- Holds a robot's lid on its tray; opened by hand without tools.
- Datum: hinge axis; x along it from the middle, y up, z outward.
- Hinge pin 3 mm, between ribs at least 42.5 mm apart.
- The lid's wall is round: its face is at z = 0.8 in the middle and falls back to z = -0.3 at x = ±20. Two slots in it are clear at x = ±(15.3 to 22), y = 33 to 37.5, down to z = -3.
- Between them is a notch 24 mm wide, with its floor at y = 39 and its back at z = -11. A dent in that floor, 12 mm wide and 1.5 mm deep, ends outward at z = -7 in a 60° slope.
- Must hold 40 N upward, and let go at about 20 N on its free end.
- Swings 25° outward, until its tail meets the tray's wall. That wall is round too: in the middle its face is at z = -3.5 at y = 0, and at z = -4.9 at y = -14; at x = ±18 it lies 0.9 mm further back. Pool water and sun.
- 120,000 a year.

Holding and snapping shut are two jobs, so I give them to separate features. Two claws, 4.5 mm wide and 2.6 mm high, reach into the slots and carry the lid. With 20 N each at a lever of at most 4.4 mm, that is 88 / 5.1 = 17 MPa. A tongue between them, cut free by slots on both sides, only keeps the latch shut. Its arm ends in a 1.2 mm barb with a 60° back, which rides out of the dent when the finger lip is pulled.

The tongue must bend often without breaking, so the piece is moulded in polycarbonate, in a UV-stabilised grade, as the plain one turns brittle in the sun. The plate is 3 mm thick and 42 mm wide, with low ribs for stiffness and grip. A window under the tongue's arm lets the mould reach the barb without a slide.

The model, in CadQuery:

```python
"""Latch."""

from math import radians, tan
import cadquery as cq

DRAFT, RIB_DRAFT, SHUT_DRAFT = 1, 0.6, 3  # the last for edges along which a mould's halves shut on each other
LATCH_R = 182
LATCH_Z = 62
LATCH_W = 42
LATCH_PIN = (3, 50)
LATCH_FACE = 1.7
LATCH_T = 3
LATCH_TAIL = -15
NOTCH_Z = 101
BARB_R = 175
BARB = 1.2
BARB_RAMP = 60
CLAW_Z = (95, 99.5)
CLAW_FLOOR = 178.8


def walls(centres, width, height, z0, z1, draft=DRAFT):
    """Drafted walls around the given centres: full size at z0, narrower at z1."""
    return cq.Workplane("XY", origin=(0, 0, z0)).pushPoints(centres).rect(width, height).extrude(z1 - z0, taper=draft)


def barb_back(depth, play=0):
    """A point on the slope that keeps a latch shut, so deep under the notch's floor: its radius from the robot's upright axis
    and its height above the pool's floor. The hinge axis lies at LATCH_R, LATCH_Z."""
    return BARB_R + play - depth / tan(radians(BARB_RAMP)), NOTCH_Z - depth


def latch_pin_bore(length):
    return cq.Workplane("YZ").circle((LATCH_PIN[0] + 0.25) / 2).extrude(length / 2, both=True)


def latch_window():
    """The opening under the tongue's arm, through which the mould reaches the barb."""
    arm, tip, front = NOTCH_Z - LATCH_Z + 0.3, barb_back(BARB)[0] - LATCH_R, LATCH_FACE + LATCH_T + 2
    lean, draft = ((front - tip) * tan(radians(angle)) for angle in (SHUT_DRAFT, RIB_DRAFT))
    return (
        cq.Workplane("XY", origin=(0, 0, tip))
        .moveTo(0, arm - 1.4)
        .rect(10, 2.8)
        .workplane(offset=front - tip)
        .moveTo(0, arm - 1.4 + (draft - lean) / 2)
        .rect(10 + 2 * lean, 2.8 + lean + draft)
        .loft(ruled=True)
    )


def make_latch():
    """X along the pin, Y up, Z outward."""
    half, front = LATCH_W / 2, LATCH_FACE + LATCH_T
    claw_y, arm_y, reach = CLAW_Z[0] - LATCH_Z, NOTCH_Z - LATCH_Z + 0.2, LATCH_R - CLAW_FLOOR - 0.5
    right = [(half, LATCH_TAIL), (half, claw_y + 3.4), (half - 6, claw_y + 3.4), (half - 7, 21), (10.5, 21), (10, arm_y + 3.4)]
    plate = (
        cq.Workplane("XY", origin=(0, 0, LATCH_FACE))
        .polyline(right + [(-x, y) for x, y in right[::-1]])
        .close()
        .extrude(LATCH_T)
        .edges("|Z")
        .edges("<Y or >Y")
        .fillet(4)
        .edges("|Z")
        .edges(cq.selectors.BoxSelector((-half - 1, 20, 0), (half + 1, claw_y + 4, front + 1)))
        .fillet(1.5)
    )

    cheeks = (
        cq.Workplane("YZ")
        .polyline([(-9, 2), (-2.5, -3.2), (3, -3.2), (9, -0.5), (23, -0.3), (23.5, 2)])
        .close()
        .extrude(half, both=True)
        .edges("|X and <Z")
        .fillet(3)
        .intersect(walls([(1.6 - half, 8), (half - 1.6, 8)], 3.2, 44, LATCH_FACE, -5))
    )

    lead_in = (
        cq.Workplane("YZ")
        .polyline([(claw_y, 1.1 - reach), (claw_y, -reach - 0.1), (claw_y + 0.6, -reach - 0.1)])
        .close()
        .extrude(half, both=True)
    )
    claws = walls(
        [(3.25 - half, claw_y + 1.3), (half - 3.25, claw_y + 1.3)], 4.5, 2.6, LATCH_FACE, -reach, RIB_DRAFT
    ).cut(lead_in)

    # the tongue's arm reaches into the lid's notch and snaps in with its barb, whose sloped back lets go at a pull of 20 N
    arm = walls([(0, arm_y + 0.85)], 11, 1.7, LATCH_FACE, BARB_R - LATCH_R - 2.7, RIB_DRAFT)
    barb_points = [barb_back(-0.6), barb_back(BARB), (BARB_R - 1.3, NOTCH_Z - BARB), (BARB_R - 2.6, NOTCH_Z + 0.35), (BARB_R - 2.6, NOTCH_Z + 0.6)]
    barb = (
        cq.Workplane("YZ")
        .polyline([(z - LATCH_Z, r - LATCH_R) for r, z in barb_points])
        .close()
        .extrude(4.5, both=True)
    )

    return (
        plate.union(cheeks)
        .union(claws)
        .union(arm)
        .cut(latch_window())
        .union(barb)
        .union(walls([(0, LATCH_TAIL + 2.5), (0, -2), (0, 6)], LATCH_W - 5, 1.4, front, front + 1.4, 3))
        .union(walls([(0, 7.5)], 1.4, 19, front, front + 1.2, 3))
        .union(walls([(0, 13), (0, 25)], 17, 1.4, front, front + 1, 3))
        .union(walls([(0, arm_y + 2.1)], 14, 1.8, front, front + 2.5, 3))  # lip for the finger
        .cut(latch_pin_bore(2 * LATCH_W))
    )


result = make_latch()
```
